Design the piece that holds a crossed roller bearing on top of a rotary table's reducer, for 12 machines a year. Heights start at the reducer's top, 132 mm square. A boss there, 90 mm in diameter and 3 mm high, gives the centre; threads for eight M5 lie evenly on a 105 mm circle, the first 22.5° from the middle of a side, and for four M6 on a 108 mm square. The bearing measures 55 x 120 x 15 mm, and its outer ring has eight screw holes on the same 105 mm circle. Its inner ring turns and must not touch the boss. A flat cover with a seal goes on top. The table presses down with 1.6 kN, and a side pull of 1.08 kN acts 450 mm above the bearing.

Bearing and reducer must share one axis, so a single S235 plate locates both and is milled. A 90 mm through bore fits over the reducer's boss, and a 120 mm bore from above takes the bearing.

The plate is 20 mm thick and the upper bore 15 mm deep. The bearing ends flush for the cover, and the 5 mm floor under its outer ring lifts the inner ring 2 mm clear of the boss. The outline follows the reducer at 132 mm square, which leaves 6 mm of wall beside the bearing.

Eight 5.5 mm holes let the bearing's own screws reach the reducer. The side pull gives 1.08 × 450 = 490 N m, or 4 × 490 / (8 × 0.105) = 2.3 kN on the most loaded M5. Four 6.6 mm holes pass the cover's screws.

The model, in CadQuery:

```python
"""Bearing seat."""

import cadquery as cq

CLEAR = {3: 3.4, 4: 4.5, 5: 5.5, 6: 6.6, 8: 9, 10: 11, 12: 13.5, 16: 17.5}
LEAD_IN = 0.5
ROTARY_W = 132
ROTARY_SCREWS = 108  # square pitch
C_BEARING = (55, 120, 15)
C_OUTER_BOLTS = (105, 8, 22.5)  # pitch circle, count, start angle
C_SEAT_T = 20

bolt_circle, bolt_count, bolt_start = C_OUTER_BOLTS

# A bore with a lead-in.
plate = (
    cq.Workplane("XY")
    .box(ROTARY_W, ROTARY_W, C_SEAT_T, centered=(True, True, False))
    .faces(">Z")
    .workplane()
    .hole(C_BEARING[1], C_BEARING[2])
    .faces(">Z")
    .edges("%CIRCLE")
    .chamfer(LEAD_IN)
)

plate = (
    plate.faces(">Z")
    .workplane(origin=(0, 0, C_SEAT_T))
    .hole(90)
    .polarArray(bolt_circle / 2, bolt_start, 360, bolt_count)
    .hole(CLEAR[5])
    .rarray(ROTARY_SCREWS, ROTARY_SCREWS, 2, 2)
    .hole(CLEAR[6])
)

result = plate
```
